The wafer-handling bay of a nanoimprint machine has a fixed side panel with a window, through which the operator watches the robot. This part closes that window from inside. Sizes in mm.
- The panel is 1.5 sheet, flat inside. Its opening is 398 wide and 927 high, with R50 corners.
- Seen from outside and measured from the opening's upper left corner, a 30 high bar crosses it with its middle 463 down. Below the bar, an upright covers 210 to 265 across. Both are left standing in the sheet.
- A push button's ring nut, Ø29, sits on the panel's inner face, centred 431 across and 233 down.
- Stray 365 nm light from the curing lamp must be held back, but the view kept.
- It carries only its own weight.
- Both faces are wiped with isopropanol.
- Ten a year.

A single pane covers all three fields of the window, so there is one piece to cut and fit. It is tinted acrylic of a UV-absorbing grade, which can still be seen through. A tint alone need not stop the lamp's light, so the sheet's data must show that it blocks 365 nm. Laser cutting needs no tool for ten a year. It leaves the rim stressed, where isopropanol could craze it, so the cut pane is annealed at 80 °C before it is bonded.

The pane is 428 × 957 × 5. It laps the opening by 15 all round, and its R65 corners keep that lap even round the R50 corners. The button's nut begins 18.5 from the opening, so 3.5 stays free.

The lap is the bonding strip. Along the rim it measures about 2 × (398 + 927) × 15 = 39,800 mm², and the pane weighs 2.4 kg: 24 N / 39,800 mm² = 0.0006 N/mm². The bar and the upright add more. Bonding also spares the pane screw holes, where stressed acrylic could craze under isopropanol. How the tinted sheet stands up to wiping is to be tested.

The part in build123d (millimetres):

```python
"""Handler pane.

The origin is the middle of the face that is bonded to the panel, which is also the middle of the opening.
x runs to the right as seen from outside, y into the machine, z up.
"""

from build123d import *

LENGTH = 3100
CORNER = 176
SEAM = 4
SEAMS = (660, 1495, 2330)                       # between electrical, film, press and handler bays
HANDLER_PANEL_W = LENGTH - CORNER - SEAMS[2] - 1.5 * SEAM
WINDOW_MARGIN, WINDOW_R, PANE, PANE_LAP = 95, 50, 5, 15
WINDOW_TOP = 1985
WINDOW_SILL = 1058
X, Y, Z = Vector(1, 0, 0), Vector(0, 1, 0), Vector(0, 0, 1)
ADD = Mode.ADD
MIDDLE = [(0, 0)]


def across(axis, at):
    return {"x": Plane.YZ.offset(at), "y": Plane.XZ.offset(-at), "z": Plane.XY.offset(at)}[axis]


def pull(sketch, axis, span, mode):
    extrude(sketch.sketch, amount=abs(span[1] - span[0]), dir={"x": X, "y": Y, "z": Z}[axis], mode=mode)


def pads(axis, span, u, v, places=MIDDLE, r=0, mode=ADD):
    """Rectangles u by v with corner radius r, extruded over span."""
    with BuildSketch(across(axis, min(span))) as sketch:
        with Locations(*places):
            RectangleRounded(u, v, r) if r else Rectangle(u, v)
    pull(sketch, axis, span, mode)


w = HANDLER_PANEL_W
sill = WINDOW_SILL

with BuildPart() as pane:
    pads("y", (0, PANE), w - 2 * (WINDOW_MARGIN - PANE_LAP), WINDOW_TOP - sill + 2 * PANE_LAP, r=WINDOW_R + PANE_LAP)

result = pane.part
```
